Design the gear on the motor that turns a robot's waist. Measure from the shoulder of the motor shaft. The shaft is 19 mm thick and stands out 44 mm, with a 6 x 6 x 28 mm key and an M6 thread in its end.

The mating gear has 92 teeth of module 1.5, 20° pressure angle. Its axis is 87 mm away, and its teeth lie 28 to 42 mm from the shoulder. Total play in the mesh should be 0.08 mm, shared equally. The motor gives 12 N m at peak and runs at up to 2,700 rpm, reversing constantly, in grease. Motor and gear are fitted together through a 44 mm hole. We build 400 robots a year, one gear in each.

Centre distance and module settle the tooth count: 2 × 87 / 1.5 − 92 = 24. The tip diameter is 39 mm, which passes the 44 mm hole.

At peak the tooth force is 12 / 0.018 = 667 N. Over 14 mm of contact, root bending is 667 / (14 × 1.5 × 0.34) = 93 MPa. That is low. Wear from constant reversing matters more, so the gear is 16MnCr5, hobbed and case-hardened.

Teeth run from 27 to 45 mm and overlap the mating gear at both ends. Behind them the hub is 31 mm thick, just under the 32.25 mm root, so the hob runs out freely. The keyway goes right through and leaves 2.8 mm of hub at its corners. The gear is 45 mm long, 1 mm more than the shaft, so a washer under the M6 end screw clamps the gear and not the shaft. Each tooth is 0.04 mm thin, this gear's half of the play.

The model, in CadQuery:

```python
"""Waist pinion."""

import math
import cadquery as cq


def polar(radius, angle):
    return radius * math.cos(math.radians(angle)), radius * math.sin(math.radians(angle))


KEY = {14: (5, 3, 18, 5), 19: (6, 3.5, 28, 6), 22: (6, 3.5, 28, 6)}  # DIN 6885 by shaft: width, depth, length; end thread
LEAD_IN = 0.5
BACKLASH = 0.04  # off the teeth of each gear

module, count, start, end = 1.5, 24, 27, 45
shaft = 19
hub, tip, bore = 31 / 2, module * (count + 2) / 2, shaft / 2


def gap_flank(module, count, root, tip, steps=4):
    """Points up one involute flank of a tooth gap that lies about +x; pressure angle 20 degrees."""
    pitch, pressure = module * count / 2, math.radians(20)
    base = pitch * math.cos(pressure)
    involute = lambda angle: math.tan(angle) - angle
    half = lambda r: (math.pi * module / 2 + BACKLASH) / (2 * pitch) - involute(pressure) + involute(math.acos(min(base / r, 1)))
    low = max(base, root)
    radii = [root] * (root < base) + [low + (tip - low) * k / steps for k in range(steps + 1)]
    return [polar(r, math.degrees(half(r))) for r in radii]


def hobbed(body):
    """Cuts the gaps; a tooth stands on +x."""
    pitch = module * count / 2
    flank = gap_flank(module, count, pitch - 1.25 * module, pitch + 1.15 * module)
    other = [(u, -v) for u, v in flank]
    gap = (
        cq.Workplane("XY", origin=(0, 0, start))
        .moveTo(*flank[0])
        .lineTo(*flank[1])
        .spline(flank[2:], includeCurrent=True)
        .lineTo(*other[-1])
        .spline(other[1:-1][::-1], includeCurrent=True)
        .lineTo(*other[0])
        .close()
        .extrude(end - start)
        .val()
    )
    gaps = (
        cq.Workplane("XY")
        .polarArray(0, 180 / count, 360, count)
        .eachpoint(lambda loc: gap.moved(loc))
    )
    return body.cut(gaps)


def keyway_top(shaft):
    wide, deep, *_ = KEY[shaft]
    return shaft / 2 - deep + wide + 0.3


# (radius, z) corners, each proud edge chamfered
gear = (
    cq.Workplane("XZ")
    .polyline([
        (hub - LEAD_IN, 0),
        (hub, LEAD_IN),
        (hub, start),
        (tip - LEAD_IN, start),
        (tip, start + LEAD_IN),
        (tip, end - LEAD_IN),
        (tip - LEAD_IN, end),
        (bore + LEAD_IN, end),
        (bore, end - LEAD_IN),
        (bore, LEAD_IN),
        (bore + LEAD_IN, 0),
    ])
    .close()
    .revolve(360, (0, 0, 0), (0, 1, 0))
)
gear = hobbed(gear)

keyway = cq.Workplane("XY").box(keyway_top(shaft), KEY[shaft][0], end, centered=(False, True, False))

result = gear.cut(keyway)
```
